The lower half of a motor nacelle under a drone's wing has to come off by hand for service. Datum: the motor's axis, and y aft from the nacelle's front.

Above it, the fixed nacelle ends level with the axis as far as y 87; behind that, the wing's underside is 10 mm below the axis. The motor's mount is a round cone, 41 mm at the front and 40 mm at y 34. Warm air from the motor leaves through the mount's rear.

The cowl carries a speed controller, 26 x 56 x 10 mm, centred at y 77 with its base 26 mm below the axis. Cooling fins 16 mm wide reach 5 mm lower, from y 59 to 89. Two disc magnets, 8 x 2 mm, sit in the nacelle's face at y 64, 23.5 mm either side of the axis.

Air load is about 3 N at 21 m/s. Each aircraft has two; 2,000 a year.

Little force acts here, so the cowl is a streamlined shell of moulded bead foam, about 62 mm wide and 162 mm long. It parts at its top face, and the bay for the controller opens upward from there.

A floor carries the controller; it thins from 7 mm at the controller's front end to 4.4 mm at its rear end. If it ran on level behind the controller, it would thin further to about 2 mm at y 119, and bead foam needs about 3 mm to fill. So behind y 106 the floor is 2 mm higher, which leaves about 4 mm at its thinnest. Through the floor goes a window 18 mm wide, from y 55 to 115. The fins stand in this window and end just inside the outer surface. Behind them the window runs on for 26 mm. The controller covers the first 16 mm of this, so the motor's warm air leaves mainly through the last 10 mm.

The front is hollowed to fit round the mount's cone. Two pockets in the top face take magnets opposite those in the nacelle, so the cowl pulls off without tools. The top face steps down by 10 mm at y 87 to pass under the wing.

The part in CadQuery (millimetres):

```python
"""Nacelle cowl.

The finished part has the motor's axis at x 0, z 145 and the nacelle's front at y 258; z runs up.
"""

import math
import cadquery as cq

WING_Z = 135  # the flat underside
TRACTOR_Z = 145
NACELLE = [(258, 24, 120, 170, 4.5, 4.5), (261, 27, 117, 173, 4.5, 4.5), (275, 30, 114, 175, 4.5, 4.5), (305, 31, 112, 176, 4, 4.5),
           (345, 31, 113, 175, 3.5, 4.5), (385, 28, 118, 170, 3, 4), (420, 22, 127, 162, 2.5, 3.5)]
MAGNET = (8, 2)
COWL_STEP, COWL_HALF, MOUNT_FLOOR, MOUNT_D = 345, 31.3, 290, 41
COWL_MAGNET = (23.5, 322)  # beside the motor's axis; y
MOUNT_VENT = (10, 14, 10)
ESC = (26, 56, 10)
CRUISE_ESC_AT = (335, 119)


def oblong(half, y0, y1, z0, z1, radius):
    """An upright block with rounded corners, symmetric about x = 0."""
    block = cq.Workplane("XY").box(2 * half, y1 - y0, z1 - z0, centered=(True, False, False))
    return block.edges("|Z").fillet(radius).translate((0, y0, z0))


def running(lengths):
    """The running totals, from 0."""
    totals = [0]
    for length in lengths:
        totals.append(totals[-1] + length)
    return totals


def place(values, at):
    """The index of the last of the rising values that is not above at."""
    return sum(v <= at for v in values) - 1


def between(rows, at):
    """The row at that place, on curves that pass through all rows and never overshoot them."""
    steps = [b[0] - a[0] for a, b in zip(rows, rows[1:])]
    rates = [[(v - u) / h for u, v in zip(a, b)] for a, b, h in zip(rows, rows[1:], steps)]
    slopes = [rates[0], *([2 * p * q / (p + q) if p * q > 0 else 0 for p, q in zip(a, b)] for a, b in zip(rates, rates[1:])), rates[-1]]
    k = min(max(place([r[0] for r in rows], at), 0), len(steps) - 1)
    t, h = (at - rows[k][0]) / steps[k], steps[k]
    return [(1 + 2 * t) * (1 - t) ** 2 * a + t * (1 - t) ** 2 * h * p + t * t * (3 - 2 * t) * b + t * t * (t - 1) * h * q
            for a, b, p, q in zip(rows[k], rows[k + 1], slopes[k], slopes[k + 1])]


def even(rows, count):
    """So many rows at even steps along the outline: a loft through uneven sections bulges."""
    run = running(math.hypot(b[0] - a[0], max(abs(v - u) for u, v in zip(a[1:4], b[1:4]))) for a, b in zip(rows, rows[1:]))
    return [between([(s, *r) for s, r in zip(run, rows)], run[-1] * k / (count - 1))[1:] for k in range(count)]


def oval(y, half, bottom, top, above, below):
    """The points of a body's section at y, round from the keel."""
    high, mid, fine = (top - bottom) / 2, (top + bottom) / 2, []
    for k in range(401):
        c, s = math.sin(k * math.pi / 400), -math.cos(k * math.pi / 400)
        power = 2 / (above if s > 0 else below)
        fine.append(cq.Vector(half * abs(c) ** power, y, mid + math.copysign(high * abs(s) ** power, s)))
    run = running((b - a).Length for a, b in zip(fine, fine[1:]))
    side = []
    for k in range(1, 14):
        s = run[-1] * k / 14
        i = place(run, s)
        side.append(fine[i] + (fine[i + 1] - fine[i]) * ((s - run[i]) / (run[i + 1] - run[i])))
    return [cq.Vector(0, y, mid - high), *side, cq.Vector(0, y, mid + high), *(cq.Vector(-p.x, y, p.z) for p in side[::-1])]


def ring(points):
    edge = cq.Edge.makeSpline(points[-3:] + points[:-3], periodic=True, parameters=[float(k) for k in range(len(points) + 1)])
    return cq.Wire.assembleEdges([edge])


def body(rows, count):
    """A smooth body along y, symmetric about x = 0."""
    return cq.Workplane(obj=cq.Solid.makeLoft([ring(oval(*r)) for r in even(rows, count)]))


def magnet_pockets():
    """For the lower magnets of the pairs that meet at the motor's axis"""
    x, y = COWL_MAGNET
    return (cq.Workplane("XY", origin=(0, 0, TRACTOR_Z - MAGNET[1]))
            .pushPoints([(x, y), (-x, y)])
            .circle((MAGNET[0] + 0.1) / 2)
            .extrude(MAGNET[1] + 3))


def mount_seat():
    start, end = NACELLE[0][0] - 1, MOUNT_FLOOR + 2.6
    return cq.Workplane(obj=cq.Solid.makeCone((MOUNT_D + 0.15) / 2, (MOUNT_D - 1.05) / 2, end - start,
                                              cq.Vector(0, start, TRACTOR_Z), cq.Vector(0, 1, 0)))


def cowl_room():
    """What the cowl takes of the nacelle: all under the motor's axis, and further aft all under the wing."""
    corners = [(240, 100), (240, TRACTOR_Z), (COWL_STEP, TRACTOR_Z), (COWL_STEP, WING_Z), (440, WING_Z), (440, 100)]
    return cq.Workplane("YZ").polyline(corners).close().extrude(COWL_HALF, both=True)


def controller_bay():
    y, z = CRUISE_ESC_AT
    return (oblong(15, MOUNT_FLOOR + 1, y + ESC[1] / 2 + 1, z, 150, 4)
            .union(oblong(15, y, y + ESC[1] / 2 + 14, z + 2, 150, 4))  # behind the controller the floor is higher, so that the foam fills
            .union(oblong(22, MOUNT_FLOOR - MOUNT_VENT[2], MOUNT_FLOOR + 16, z + 2, 150, 4))
            .union(oblong(23, COWL_STEP - 12, y + ESC[1] / 2 + 22, z + 7, 150, 8)))


def window():
    """The window that cools the controller and lets the motor's air out behind it"""
    y, z = CRUISE_ESC_AT
    return oblong(9, y - 22, y + 38, 100, z + 3, 5)


def make_nacelle_cowl():
    return (body(NACELLE, 18)
            .intersect(cowl_room())
            .cut(mount_seat())
            .cut(controller_bay())
            .cut(window())
            .cut(magnet_pockets()))


result = make_nacelle_cowl()
```
